- Carries a user's finger on an air gripper and slides 8 mm outward (+z) from closed. Make 3,000 a year.
- Datum: bore axis and body front, jaw closed; y rearward.
- The twin jaw is this piece turned half a turn about the bore axis; it moves the opposite way.
- Side guides: two faces 16.98 apart, y 0.2 to 29.4.
- Two hardened sleeves, 8 mm, across the slot at y 18.8, z ±11.25. Allow 0.8 mm overtravel when open.
- Roller axle: 3.52 mm press seat, 5.3 long, at y 10.5, z -26.4. Its roller runs in a 5.6 mm lever arm in mid-slot.
- At y 24 to 27 both lever arms stay outside z ±17. The rod's head comes forward to y 27.0.
- Finger screws: two M6 in line, 14 apart, from either side.
- Load: 434 N along z, 20 mm ahead of the front.
- Stay within z ±32; dusty, greased.

Two jaws and a lever arm share one slot, so each jaw is a full-width block in front and a single plate behind. The plate is 5.5 mm thick on one side. With the twin's plate opposite, 5.88 mm stays free for the 5.6 mm arm.

C45 is milled from flat bar. The plate is induction-hardened and ground for the sleeves; the finger stays soft round its M6 threads.

The 4.5 mm block twists as it passes the finger's load to the plate: 434 x 22.25 / (0.29 x 22.85 x 4.5²) = 72 MPa shear.

The sleeve tracks are 8.03 mm wide. They run 0.8 mm past the open end, and their other ends hold the sleeves near the pin positions for assembly. The plate's rear edge, at y 26.5, clears the rod's head by 0.5 mm. A pad there meets the twin's pad with 0.04 mm between them, so a sideways moment can't cock the plate.

CAD program (build123d, mm):

```python
"""Jaw. The upper jaw, closed; origin on the bore axis at the body's front. The lower one is the same piece, turned about Y."""

from build123d import *

JAW_STROKE = 8  # each jaw
THREADS = {4: (3.3, 0.7, 5), 5: (4.2, 0.8, 5.6), 6: (5, 1, 6.4)}
JAW_SLOT_W = 18.5
GUIDE_Y, GUIDE_SPAN = 18.8, 22.5
LINER_T = 0.76
SIDE_PLAY, JAW_EDGE = 0.05, 0.3
ROOT_R = 0.76  # inside corners of the hardened pieces
FINGER_L, FINGER_IN, FINGER_OUT = 27, 14.5, 23
FINGER_M, FINGER_HOLE, FINGER_PITCH = 6, 5.7, 14
BLOCK_T, BLOCK_GAP = 4.5, 0.15
BLOCK_RELIEF = 0.6  # clears the other jaw's inside corner when the blocks meet
PLATE_T, PLATE_FRONT, PLATE_REAR, PLATE_TAIL = 5.5, 4.8, 22.3, 31.5
PLATE_WIDE, PLATE_RAMP = 26.5, 9  # the plate widens behind its slots
TRACK_PLAY, TRACK_OVER = 0.03, 0.8  # the tracks run on past the stroke, for the overtravel when open
TRACK_SHUT = 0.35  # their other ends centre the sleeves for the pins when the blocks meet
PAD_Y, PAD_L, PAD_R, PAD_PLAY = 24, 18, 1, 0.02  # the two jaws' pads slide on each other and take a sideways moment
SLEEVE_D = 8
ROLLER_Y = 10.5
ROLLER_Z = 26.4
AXLE_SEAT_D = 3.5
SMALL_EDGE = 0.2
GUIDE_Z = GUIDE_SPAN / 2
JAW_W = JAW_SLOT_W - 2 * (LINER_T + SIDE_PLAY)
PLATE_IN = JAW_W / 2 - PLATE_T
PAD_Z = -JAW_STROKE / 2
FINGER_HOLES = [-FINGER_L + FINGER_HOLE + k * FINGER_PITCH for k in range(2)]
TRACK_W = SLEEVE_D + TRACK_PLAY
TRACK_L = JAW_STROKE + TRACK_OVER + TRACK_SHUT
TRACKS = [z + TRACK_SHUT - TRACK_L / 2 for z in (GUIDE_Z, -GUIDE_Z)]
JAW_OUTLINE = [
    (-FINGER_L, FINGER_OUT), (-FINGER_L, FINGER_IN), (0, FINGER_IN), (0, BLOCK_GAP), (PLATE_FRONT, BLOCK_GAP),
    (PLATE_FRONT, -PLATE_TAIL), (PLATE_REAR, -PLATE_TAIL), (PLATE_WIDE, -PLATE_TAIL + PLATE_RAMP),
    (PLATE_WIDE, FINGER_OUT - PLATE_RAMP), (PLATE_REAR, FINGER_OUT)]
JAW_ROOTS = [(0, FINGER_IN), (PLATE_FRONT, BLOCK_GAP)]


def facing(origin, outward):
    return Plane(origin, z_dir=outward).location


with BuildPart() as jaw:
    with BuildSketch(Plane.YZ) as outline:
        Polygon(*JAW_OUTLINE, align=None)
        fillet([outline.vertices().sort_by_distance((*root, 0))[0] for root in JAW_ROOTS], ROOT_R)
    extrude(amount=JAW_W / 2, both=True)
    ends = jaw.edges().group_by(Axis.X)
    chamfer(ends[0] + ends[-1] + jaw.edges().filter_by(Axis.X).group_by(Axis.Y)[0], JAW_EDGE)

    # behind the block only the plate is left: the levers and the other jaw's plate pass beside it
    with BuildSketch():
        with Locations((-PLATE_IN, BLOCK_T)):
            RectangleRounded(JAW_W, PLATE_WIDE, ROOT_R, align=Align.MIN)
    extrude(amount=PLATE_TAIL, both=True, mode=Mode.SUBTRACT)
    with BuildSketch(Plane.YZ.offset(-PLATE_IN / 2)):
        with Locations((BLOCK_T, BLOCK_GAP)):
            RegularPolygon(BLOCK_RELIEF, 4)
    extrude(amount=JAW_W, mode=Mode.SUBTRACT)

    # the pad on the plate's rear edge
    with BuildSketch(Plane.YZ.offset(-PLATE_IN)) as pad:
        with Locations((PAD_Y, PAD_Z)):
            Rectangle(PLATE_WIDE - PAD_Y, PAD_L, align=(Align.MIN, Align.CENTER))
        fillet(pad.vertices().group_by(Axis.X)[0], PAD_R)
    extrude(amount=PLATE_IN - PAD_PLAY)
    fillet([e for e in jaw.edges().filter_by_position(Axis.X, -PLATE_IN - PAD_PLAY, -PLATE_IN + PAD_PLAY)
            if e.center().Y >= PAD_Y - PAD_PLAY and abs(e.center().Z - PAD_Z) <= PAD_L / 2 + PAD_PLAY], ROOT_R)

    # tracks for the guide sleeves and the roller axle's seat
    with BuildSketch(Plane.YZ):
        with Locations(*[(GUIDE_Y, z) for z in TRACKS]):
            SlotCenterToCenter(TRACK_L, TRACK_W, rotation=90)
    extrude(amount=-JAW_W, mode=Mode.SUBTRACT)
    rims = jaw.edges(Select.LAST).group_by(Axis.X)[0]
    chamfer([e for e in rims if abs(e.center().Y - GUIDE_Y) < TRACK_W / 2 + SMALL_EDGE], JAW_EDGE)
    with Locations(facing((-PLATE_IN, ROLLER_Y, -ROLLER_Z), (1, 0, 0))):
        CounterSinkHole(AXLE_SEAT_D / 2, AXLE_SEAT_D / 2 + JAW_EDGE, PLATE_T, 90)

    # threads for the user's fingers
    with Locations(*[facing((0, y, z), (0, 0, way)) for y in FINGER_HOLES for z, way in ((FINGER_OUT, 1), (FINGER_IN, -1))]):
        CounterSinkHole(FINGER_M / 2, THREADS[FINGER_M][2] / 2, FINGER_OUT - FINGER_IN, 90)

result = jaw.part
```
